Last gear of a toy car's rear-wheel drive. It turns the wheel's axle and also keeps the axle from sliding sideways. Positions are x, outward from the car's middle, in mm.

- Axle: steel, Ø2, knurled from x 17.9 to 26.6.
- Driving pinion: 12 teeth, module 0.5, 20°, profile shift +0.3, teeth from x 23 to 27, centre distance 11.05; required ratio 2.67:1.
- On the pinion's shaft, from x 20.8 to 23, sits a wheel whose teeth come within 3.2 mm of the axle's centre line.
- Case and cover: thrust faces at x 17.7 and 27.3.
- Load: 0.029 N m when the motor stalls.
- Greased, enclosed; 400,000 a year.

12 teeth × 2.67 gives 32. The profile is shifted by -0.3 to suit the pinion. At a pitch radius of 8 mm the stall torque is 0.029 / 0.008 = 3.6 N, which 3 mm wide acetal teeth carry easily. They lie from x 23.6 to 26.6, inside the pinion's width, so side play hardly uncovers them.

The gear also has to locate the axle. A hub reaches inward by 5.7 mm to x 17.9, and a short one of 0.3 mm stands on the outer face. Together they leave 0.6 mm of play between the thrust faces. The hub is 4.6 mm across, because the neighbouring wheel passes 3.2 mm from the centre line; that leaves 0.9 mm.

The long hub pays off a second time. The 1.97 mm bore is 9 mm long and grips the knurl along its full length, so no key or flat is needed. One moulding does it all.

The model, in CadQuery:

```python
"""Axle gear, drawn on its axis z, which points outward; z = 0 is the inner face of the teeth, at x 23.6."""

import math
import cadquery as cq

RIB_DRAFT = 0.6
GRIP = 1.97
MODULE = 0.5
PRESSURE = 20
BACKLASH = 0.06
SHIFT = 0.3
AXIAL_PLAY = 0.2
AXLE_Z = 32
AXLE_W = 3
AXLE_HUB = 4.6
COVER_X = 27.3
FIRST_X = 17.9
AXLE_GEAR_X = 23.6


def lean(height, draft):
    return abs(height) * math.tan(math.radians(draft))


def polar(start, length, angle):
    return start[0] + length * math.cos(math.radians(angle)), start[1] + length * math.sin(math.radians(angle))


def teeth(count, z0, z1, shift):
    """An involute spur gear; pinions are shifted outward, and their mates inward."""
    pitch, angle = MODULE * count / 2, math.radians(PRESSURE)
    base, root, tip = pitch * math.cos(angle), pitch - MODULE * (1.25 - shift), pitch + MODULE * (1 + shift - 0.1 * (shift > 0))

    def half(r):
        slope = math.acos(base / max(r, base))
        return math.degrees(
            (
                math.pi / 2 + 2 * shift * math.tan(angle)
            ) / count - BACKLASH / (2 * pitch) + math.tan(angle) - angle - math.tan(slope) + slope
        )

    def spot(r, k, hand):
        return polar((0, 0), r, 360 * k / count + hand * half(r))

    middle = (root + 2 * tip) / 3 - MODULE / 4
    outline = cq.Workplane("XY", origin=(0, 0, z0)).moveTo(*spot(root, 0, -1))
    for k in range(count):
        if k:
            outline = outline.lineTo(*spot(root, k, -1))
        outline = (
            outline
            .threePointArc(spot(middle, k, -1), spot(tip, k, -1))
            .lineTo(*spot(tip, k, 1))
            .threePointArc(spot(middle, k, 1), spot(root, k, 1))
        )
    return outline.close().extrude(z1 - z0)


bottom = FIRST_X - AXLE_GEAR_X
top = COVER_X - 2 * AXIAL_PLAY - AXLE_GEAR_X

hub = (
    cq.Workplane("XZ")
    .polyline([
        (0, bottom),
        (AXLE_HUB / 2 - lean(bottom, RIB_DRAFT), bottom),
        (AXLE_HUB / 2, 0),
        (AXLE_HUB / 2, top),
        (0, top),
    ])
    .close()
    .revolve(360, (0, 0), (0, 1))
)

wheel = (
    teeth(AXLE_Z, 0, AXLE_W, -SHIFT)
    .union(hub)
    .cut(cq.Workplane("XY").circle(GRIP / 2).extrude(20, both=True))
)

result = wheel
```
